- Separates the working space of an incubator from the heater shaft behind it, carries two fans, and lets the warmed air back in low down.
- Heights are from the spill tray's underside, widths from the centreline.
- Side walls: flat stainless sheet at ±267.5 mm. Tray rim: at 12 mm, just behind the partition's front face. Ceiling: at 396 mm.
- The shaft's floor meets the rear face at 46 mm. A duct enclosing the fans meets the front at 292 mm.
- Fans: 80 mm square, 76 mm bore, M4 holes on a 71.5 mm square, centred at ±90 mm and 348 mm high.
- A heater tube at up to 530 °C runs 15 mm behind; the air there can pass 100 °C.
- Splashes and ethanol in front.
- 1,500 a year.

Heat on one side and splashes on the other call for stainless sheet; 1 mm is enough with its sides folded. The 18 mm side flanges turn back into the shaft, so the chamber side stays flat, and give a face to spot-weld to the walls.

The bottom edge is at 9 mm, 3 mm below the tray's rim and inside it, so drips run into the tray.

Return air comes through three columns of twelve slots, each 110 x 5 mm. They lie between 49 and 165 mm, above the shaft's floor and far below the duct. Their area is 196 cm², twice the two fan openings' 91 cm², so the grille doesn't throttle the fans.

The slots don't keep ethanol from the heater right behind them: at 530 °C it is some 165 °C over ethanol's ignition temperature of about 365 °C, so a splash or its vapour can catch fire. A baffle would stop splashes but not vapour, which the fans blow over the heater anyway. So the heater's designer is asked to replace the tube, before any shaker is built, with a self-limiting PTC heater of the same power, earthed and sealed against splashes, whose surface stays below 300 °C even with the fans stopped. It has room between the slots and the fans, from 165 to 305 mm high, and is to hang on the shaft's rear wall, so the partition needs no holes for it.

The 36 equal slots suit a turret punch, which repeats the same tool. The flanges are bent afterwards.

CAD program (CadQuery, mm):

```python
"""Partition. Z starts at the bench, 110 mm below the spill tray's underside; the chamber lies toward -Y."""

import math

import cadquery as cq

SIDES = (-1, 1)  # left, right
CLEAR = {3: 3.4, 4: 4.5, 5: 5.5, 6: 6.6}
BROW = (127, 525)
NAPE = (362, 516)
WALL_X = 267.5
LINER_T, LINER_R, FLANGE = 1, 1.5, 18
PARTITION_Y, PARTITION_Z = 272, 119
GRILLE_L, GRILLE_PITCH, GRILLE_Z, GRILLE_ROWS = 110, 139, 217, 12
SLOT_W = 5
SLOT_PITCH = 10
FAN_X, FAN_Z, FAN_PITCH, FAN_BORE = 90, 458, 71.5, 76
CEILING = 13


def roof(y, under=0):
    """The height at y of the line that runs under the roof."""
    dy, dz = NAPE[0] - BROW[0], NAPE[1] - BROW[1]
    return BROW[1] + (y - BROW[0]) * dz / dy - under * math.hypot(dy, dz) / dy


def both_sides(half):
    return [*half, *((-x, y) for x, y in reversed(half))]


top, rear = roof(PARTITION_Y + LINER_T, CEILING), PARTITION_Y + LINER_T
x = WALL_X - LINER_T - LINER_R

sheet = (
    cq.Workplane("XZ", origin=(0, PARTITION_Y, 0))
    .polyline(both_sides([(x - 10, PARTITION_Z), (x, PARTITION_Z + 10), (x, top - 1), (x - 10, top)]))
    .close()
    .extrude(-LINER_T)
)

grille = (
    cq.Workplane("XZ", origin=(0, PARTITION_Y, GRILLE_Z))
    .rarray(GRILLE_PITCH, SLOT_PITCH, 3, GRILLE_ROWS)
    .slot2D(GRILLE_L, SLOT_W)
    .extrude(-LINER_T)
)

fans = [(s * FAN_X, 0) for s in SIDES]
screws = [(fx + i * FAN_PITCH / 2, j * FAN_PITCH / 2) for fx, _ in fans for i in SIDES for j in SIDES]
fan_holes = (
    cq.Workplane("XZ", origin=(0, PARTITION_Y, FAN_Z))
    .pushPoints(fans)
    .circle(FAN_BORE / 2)
    .pushPoints(screws)
    .circle(CLEAR[4] / 2)
    .extrude(-LINER_T)
)

# A square bend that starts at the edge of the sheet, and its leg
bend_y = rear + LINER_R
outer, inner = LINER_R + LINER_T, LINER_R
c = math.sqrt(0.5)
flanges = (
    cq.Workplane("XY", origin=(0, 0, PARTITION_Z + 10))
    .moveTo(x, PARTITION_Y)
    .threePointArc((x + outer * c, bend_y - outer * c), (WALL_X, bend_y))
    .lineTo(WALL_X, rear + FLANGE)
    .lineTo(WALL_X - LINER_T, rear + FLANGE)
    .lineTo(WALL_X - LINER_T, bend_y)
    .threePointArc((x + inner * c, bend_y - inner * c), (x, rear))
    .close()
    .extrude(top - 1 - (PARTITION_Z + 10))
    .mirror("YZ", union=True)
)

partition = sheet.cut(grille).cut(fan_holes).union(flanges)

result = partition
```
